- Middle body of a 130 mm frame servo motor. It holds the wound stator, joins the two end shields and sheds up to about 90 W.
- Datum: front face and motor axis. The shields seat 85 mm apart.
- Stator core: steel, 120.2 mm outside, 45.5 long, front face at 28; enters from the rear and must stay tight up to 140 °C. Ahead of it, insulation 114 across has a clocking key 6 wide, 4 long, to radius 59.4, at 15° from +x.
- Shield spigots: 120.97 mm, 6 long, each with an O-ring.
- M5 screws on a 134 mm circle: eight in front, 15° either side of the diagonals, reaching 9.5 deep; four behind, 30° from the vertical, reaching 10.5.
- The shields have 3.2 mm clocking holes at (25.5, -60) in front and (58, -33.5) behind.
- M8 screws with 13 mm heads sit outside on the diagonals, radius 72.5, and need key access.
- Hosed down; 10,000 a year.

One section serves the whole length, so I extrude it in 6063-T6, saw it, and machine only the ends and seats. The section is a cross, 129 mm across. Its lobes give the M5 threads metal, and R17 hollows leave about 8 mm round each M8 axis.

The bore is extruded at 115 mm with a groove for the key. Boring the stator's seat to 120 mm from behind leaves a 2.5 mm shoulder at 28, where the core stops. The core is 0.2 mm too large for this seat. Heated to 150 °C, the housing grows about 0.37 mm and the core drops in.

The front spigot's seat is 121 mm. The rear one is bored to 120.92, because the shrunk core stretches it by about 0.08. Both have chamfered mouths for the O-rings. Threads run 13 mm deep in blind holes. One reamed 3 mm hole at each end holds a dowel, which only clocks its shield; the spigot centres it.

The part in FreeCAD (millimetres):

```python
"""Stator housing."""

import math

import FreeCAD as App
import Part
from FreeCAD import Vector

CAST_FILLET = 1
LEAD_IN = 0.5
DRILL_POINT = 140
PITCH = {2.5: 0.45, 3: 0.5, 4: 0.7, 5: 0.8, 6: 1}
FLANGE_T = 12
SCREW_PCD, SCREW_SPREAD = 134, 15  # a pair of M5 screws astride each diagonal
BODY_W, SHOULDER, RELIEF_R, LOBE_R = 129, 40.5, 17, 6
HOUSING_L = 85
SPIGOT_D = 121
EXTRUDED_BORE, SPIGOT_SEAT_L = 115, 7
HOUSING_THREAD, HOUSING_DRILL = 13, 16
DOWEL_D = 3
DOWEL_REAM = 4
DOWEL_DRILL = 5
DOWEL_PILOT = 2.8
FRONT_DOWEL = (25.5, -60)
SHIELD_DOWEL = (58, -33.5)
STACK_AT = 40
SLOTS = 12
STATOR_D = 120
SEAT_SPREAD = 0.08  # the stator core's shrink fit stretches the rear spigot's seat by so much, so it is bored that much under size
SLOT_ANGLE = 360 / SLOTS
STATOR_TURN = SLOT_ANGLE / 2  # a slot, not a tooth, lies on the level
STATOR_KEY_SPAN = (55, 59.4)
STATOR_KEY_W = 6
STATOR_KEY_PLAY = 0.3

ORIGIN = Vector(0, 0, 0)
X_AXIS = Vector(1, 0, 0)
Z_AXIS = Vector(0, 0, 1)


def polar(r, angle):
    return r * math.cos(math.radians(angle)), r * math.sin(math.radians(angle))


def turned_by(point, angle):
    """A corner (x, y, and perhaps a radius) turned about the origin."""
    c, s = polar(1, angle)
    return (point[0] * c - point[1] * s, point[0] * s + point[1] * c, *point[2:])


def four(x, y):
    return [(x, y), (-x, y), (-x, -y), (x, -y)]


FLANGE_SCREWS = [polar(SCREW_PCD / 2, 45 + 90 * k + side * SCREW_SPREAD) for k in range(4) for side in (-1, 1)]
SHIELD_SCREWS = four(*polar(SCREW_PCD / 2, 45 + SCREW_SPREAD))


def outline(corners):
    """A polygon; a corner's third value rounds it."""
    points = [Vector(corner[0], corner[1], 0) for corner in corners]
    bends = []
    for i, corner in enumerate(corners):
        here = points[i]
        if len(corner) == 3:
            radius = corner[2]
            before = (points[i - 1] - here).normalize()
            after = (points[(i + 1) % len(points)] - here).normalize()
            half = before.getAngle(after) / 2
            reach = radius / math.tan(half)
            inward = (before + after).normalize()
            middle = here + inward * (radius / math.sin(half) - radius)
            bends.append((here + before * reach, middle, here + after * reach))
        else:
            bends.append((here, None, here))
    edges = []
    for i, (start, middle, end) in enumerate(bends):
        edges.append(Part.LineSegment(bends[i - 1][2], start).toShape())
        if middle is not None:
            edges.append(Part.Arc(start, middle, end).toShape())
    return Part.Face(Part.Wire(edges))


def revolved(*corners):
    """Corners (radius, height) revolved about Z."""
    points = [Vector(r, 0, z) for r, z in corners]
    return Part.Face(Part.makePolygon(points + points[:1])).revolve(ORIGIN, Z_AXIS, 360)


def body_corners():
    """The body's section, with a hollow at each corner for the mounting bolts' key."""
    side = BODY_W / 2
    quarter = [(side, SHOULDER, LOBE_R), (SHOULDER, SHOULDER, RELIEF_R), (SHOULDER, side, LOBE_R)]
    return [turned_by(corner, 90 * k) for k in range(4) for corner in quarter]


def drilled(d, depth, core, core_depth, sink=0):
    """A tapped or reamed blind hole from z = 0 downward, ending in the drill's point."""
    point = core / 2 / math.tan(math.radians(DRILL_POINT / 2))
    mouth = [(sink / 2, 0), (d / 2, (d - sink) / 2)] if sink else [(d / 2, 0)]
    return revolved((0, 0), *mouth, (d / 2, -depth), (core / 2, -depth), (core / 2, -core_depth), (0, -core_depth - point))


def tapped(d, depth, drill_depth, sink=0):
    return drilled(d, depth, d - PITCH[d], drill_depth, sink)


def dowel_hole():
    """Reamed, for the end that is pressed in."""
    return drilled(DOWEL_D, DOWEL_REAM, DOWEL_PILOT, DOWEL_DRILL, DOWEL_D + LEAD_IN)


def facing_front(cutter):
    """Turns a cutter over, so that it goes in from the front."""
    return cutter.rotated(ORIGIN, X_AXIS, 180)


STATOR_STOP = STACK_AT - FLANGE_T


def stator_key(play=0):
    (root, tip), side = STATOR_KEY_SPAN, STATOR_KEY_W / 2 + play
    return outline([(root, -side), (tip + play, -side, CAST_FILLET), (tip + play, side, CAST_FILLET), (root, side)])


def extruded_bore():
    """With a groove for the stator's key."""
    bore = Part.makeCylinder(EXTRUDED_BORE / 2, HOUSING_L)
    groove = stator_key(STATOR_KEY_PLAY).extrude(Vector(0, 0, HOUSING_L))
    return bore.fuse(groove).removeSplitter().rotated(ORIGIN, Z_AXIS, STATOR_TURN)


spigot, rear, seat = SPIGOT_D / 2, (SPIGOT_D - SEAT_SPREAD) / 2, STATOR_D / 2
housing = outline(body_corners()).extrude(Vector(0, 0, HOUSING_L))
housing = housing.cut(extruded_bore())
# spigot seats, and the stator's seat down to its shoulder
housing = housing.cut(revolved((0, 0), (spigot + LEAD_IN, 0), (spigot, 2 * LEAD_IN), (spigot, SPIGOT_SEAT_L), (0, SPIGOT_SEAT_L)))
housing = housing.cut(revolved(
    (0, STATOR_STOP), (seat, STATOR_STOP), (seat, HOUSING_L - SPIGOT_SEAT_L - 2 * LEAD_IN), (rear, HOUSING_L - SPIGOT_SEAT_L), (rear, HOUSING_L - 2 * LEAD_IN),
    (rear + LEAD_IN, HOUSING_L), (0, HOUSING_L)))
thread = tapped(5, HOUSING_THREAD, HOUSING_DRILL)
holes = [facing_front(thread).translated(Vector(x, y, 0)) for x, y in FLANGE_SCREWS]
holes += [thread.translated(Vector(x, y, HOUSING_L)) for x, y in SHIELD_SCREWS]
holes.append(facing_front(dowel_hole()).translated(Vector(*FRONT_DOWEL, 0)))
holes.append(dowel_hole().translated(Vector(*SHIELD_DOWEL, HOUSING_L)))
for hole in holes:
    housing = housing.cut(hole)

result = housing
Part.show(result)
```
